This is the lowest plate of a seven-inch quadcopter frame, and 10,000 are needed a year. From the frame's centre, with y toward the tail, four arms 16 mm wide lie on it along the diagonals; M3 screws from below hold each at 21.6 and 42 mm. A 20 mm square M2 board pattern is also centred here. M3 posts, 5 mm across, stand at (±13.3, -67), (±12.3, -31), (±15.2, 31) and (±13.5, 61), and two upright camera cheeks, 1.5 mm thick and centred on x = ±14.85, each enter it with 6.3 mm long tabs at y = -58.3 and -41.4. Full thrust bends it with 2.3 N·m across y = 0. It must pass leads near the centre, take cable ties at nose and tail, and survive landings on gravel.

The plate must be stiff and light, and it has many holes in one plane, so it is routed from 2 mm carbon-epoxy sheet; phenolic laminate serves only to check fit. At y = 0 it is 39.2 mm wide, and 2,270 / (39.2 × 2² / 6) = 87 MPa against 500 MPa.

Ears of 8 mm radius back each arm out to its outer screw, and hollow waists between them save sheet. Arm screws get close 3.1 mm holes, since they locate the arms; post screws get 3.2 mm. All have 0.3 mm lead-ins on the underside, where the screws enter.

The cheek slots are 7.3 × 1.6 mm with round ends, so that the tabs' corners wedge. They leave only 1.15 mm of plate outside them, a weak place in a nose impact. A 13 mm hole passes leads, and two groups of six 2.5 mm holes take ties. The nose window, chevron and tail diamond are further openings.

The model, in CadQuery:

```python
"""Bottom plate."""

import math
import cadquery as cq

PLATE_T = 2
CHEEK_T = 1.5
M3_CLOSE, M3_CLEAR, M2_CLEAR = 3.1, 3.2, 2.2
LEAD_IN = 0.3
TIE_HOLE_D = 2.5
STACK = 30.5  # standard 30.5 x 30.5 M3 board stack
SMALL_STACK = 20  # standard 20 x 20 M2 board stack
EAR_REACH = 42  # centre to the outer arm screw
ARM_ANGLE = 45
EAR = EAR_REACH * math.cos(math.radians(ARM_ANGLE))
ARM_W = 16
NOSE_POST, FORE_POST, AFT_POST, TAIL_POST = (13.3, -67), (12.3, -31), (15.2, 31), (13.5, 61)
CAMERA_ROOM = 28.2  # a standard 19 mm camera in its 28 mm bracket
CHEEK_X = (CAMERA_ROOM + CHEEK_T) / 2
TAB_YS = (-58.3, -41.4)
TAB_SLOT_L, TAB_SLOT_W = 7.3, CHEEK_T + 0.1
BODY_HALF = 16.8
EAR_R = ARM_W / 2
WAIST_R = 20
WEB_Y, WEB_R = 41, 5.5
NOSE_BAY_Y, NOSE_BAY_R = -62.6, 11.5
TAIL_BAY = (9, 74, -10)
TAIL_POINT = (3, 66, 0)
TAIL_NOTCH_Y, TAIL_NOTCH_R, TAIL_POINT_R = 65.3, 4.5, 0.3
NOSE_WINDOW_Y, NOSE_WINDOW, NOSE_WINDOW_R = -44, (13.8, 16), 2
CHEVRON = [(0, -23), (8.3, -27.3), (8.3, -24.3), (0, -17.5)]
LEAD_HOLE_Y, LEAD_HOLE_D = 23.5, 13
TAIL_DIAMOND = [(0, 35.8, 1.2), (5.5, 50.5, 1.2), (0, 58, 2)]
TIE_X, TIE_PITCH, TIE_COUNT, NOSE_TIES_Y, TAIL_TIES_Y = 10, 6.5, 3, -51.6, 45.6
WINDOW_CORNER_R = 0.9


def polar(radius, angle, about=(0, 0)):
    return (about[0] + radius * math.cos(math.radians(angle)), about[1] + radius * math.sin(math.radians(angle)))


def both_sides(*points):
    return [(side * x, y) for x, y in points for side in (1, -1)]


def whole(half):
    """The right half of an outline, from nose to tail, and its mirror image back again."""
    return [*half, *[(-x, *rest) for x, *rest in reversed(half) if x]]


def tangent(a, b):
    """The straight that leaves bend a and runs onto bend b: its two ends and its heading."""
    (ax, ay, ar), (bx, by, br) = a, b
    heading = math.degrees(math.atan2(by - ay, bx - ax) - math.asin((br - ar) / math.hypot(bx - ax, by - ay)))
    return polar(ar, heading - 90, a), polar(br, heading - 90, b), heading


def tangent_line(bends):
    """Straights and arcs round a row of bends."""
    straights = [tangent(a, b) for a, b in zip(bends, bends[1:] + bends[:1])]
    line = cq.Workplane("XY").moveTo(*straights[0][0])
    for (start, end, heading), (after, _, next_heading), bend in zip(
        straights, straights[1:] + straights[:1], bends[1:] + bends[:1]
    ):
        if math.dist(start, end) > 1e-6:  # neighbouring bends may touch
            line = line.lineTo(*end)
        if bend[2]:
            # anticlockwise round a positive radius, clockwise round a negative one
            turn = (next_heading - heading) % 360 if bend[2] > 0 else -((heading - next_heading) % 360)
            line = line.threePointArc(polar(bend[2], heading - 90 + turn / 2, bend), after)
    return line.close()


def rounded_outline(corners):
    """A plate-thick cutter from corners (x, y, radius), anticlockwise."""
    body = cq.Workplane("XY").polyline([c[:2] for c in corners]).close().extrude(PLATE_T)
    for x, y, radius in corners:
        body = body.edges(cq.selectors.NearestToPointSelector((x, y, PLATE_T / 2))).fillet(radius)
    return body


def window(points):
    return rounded_outline([(x, y, WINDOW_CORNER_R) for x, y in points])


UNDERSIDE = cq.Workplane(cq.Plane(origin=(0, 0, 0), xDir=(-1, 0, 0), normal=(0, 0, -1)))
POSTS = both_sides(NOSE_POST, FORE_POST, AFT_POST, TAIL_POST)
EARS = both_sides((EAR, -EAR), (EAR, EAR))
STUDS = both_sides((STACK / 2, -STACK / 2), (STACK / 2, STACK / 2))
TAB_SLOTS = both_sides(*[(CHEEK_X, y) for y in TAB_YS])

half = [
    (0, NOSE_BAY_Y - NOSE_BAY_R, -NOSE_BAY_R),
    (*NOSE_POST, BODY_HALF - NOSE_POST[0]),
    (BODY_HALF + WEB_R, -WEB_Y, -WEB_R),
    (EAR, -EAR, EAR_R),
    ((EAR_R + WAIST_R) * math.sqrt(2), 0, -WAIST_R),
    (EAR, EAR, EAR_R),
    (BODY_HALF + WEB_R, WEB_Y, -WEB_R),
    (*TAIL_POST, BODY_HALF - TAIL_POST[0]),
    TAIL_BAY,
    TAIL_POINT,
]
tail_notch = cq.Workplane("XY").center(0, TAIL_NOTCH_Y).circle(TAIL_NOTCH_R).extrude(PLATE_T)
plate = (
    tangent_line(whole(half))
    .extrude(PLATE_T)
    .cut(tail_notch)
    .edges("|Z")
    .edges(">Y")
    .fillet(TAIL_POINT_R)
)

nose_window = (
    cq.Workplane("XY")
    .center(0, NOSE_WINDOW_Y)
    .rect(*NOSE_WINDOW)
    .extrude(PLATE_T)
    .edges("|Z")
    .fillet(NOSE_WINDOW_R)
)
lead_hole = cq.Workplane("XY").center(0, LEAD_HOLE_Y).circle(LEAD_HOLE_D / 2).extrude(PLATE_T)
tab_slots = cq.Workplane("XY").pushPoints(TAB_SLOTS).slot2D(TAB_SLOT_L, TAB_SLOT_W, 90).extrude(PLATE_T)
plate = (
    plate.cut(nose_window)
    .cut(lead_hole)
    .cut(window(whole(CHEVRON)))
    .cut(rounded_outline(whole(TAIL_DIAMOND)))
    .cut(tab_slots)
)

# through holes, the screw holes with a lead-in on the underside
plate = (
    plate.copyWorkplane(UNDERSIDE)
    .pushPoints(POSTS)
    .cskHole(M3_CLEAR, M3_CLEAR + 2 * LEAD_IN, 90)
    .pushPoints(EARS + STUDS)
    .cskHole(M3_CLOSE, M3_CLOSE + 2 * LEAD_IN, 90)
    .rarray(SMALL_STACK, SMALL_STACK, 2, 2)
    .hole(M2_CLEAR)
)
for y in (NOSE_TIES_Y, TAIL_TIES_Y):
    plate = (
        plate.copyWorkplane(UNDERSIDE)
        .center(0, y)
        .rarray(2 * TIE_X, TIE_PITCH, 2, TIE_COUNT)
        .hole(TIE_HOLE_D)
    )

result = plate
```
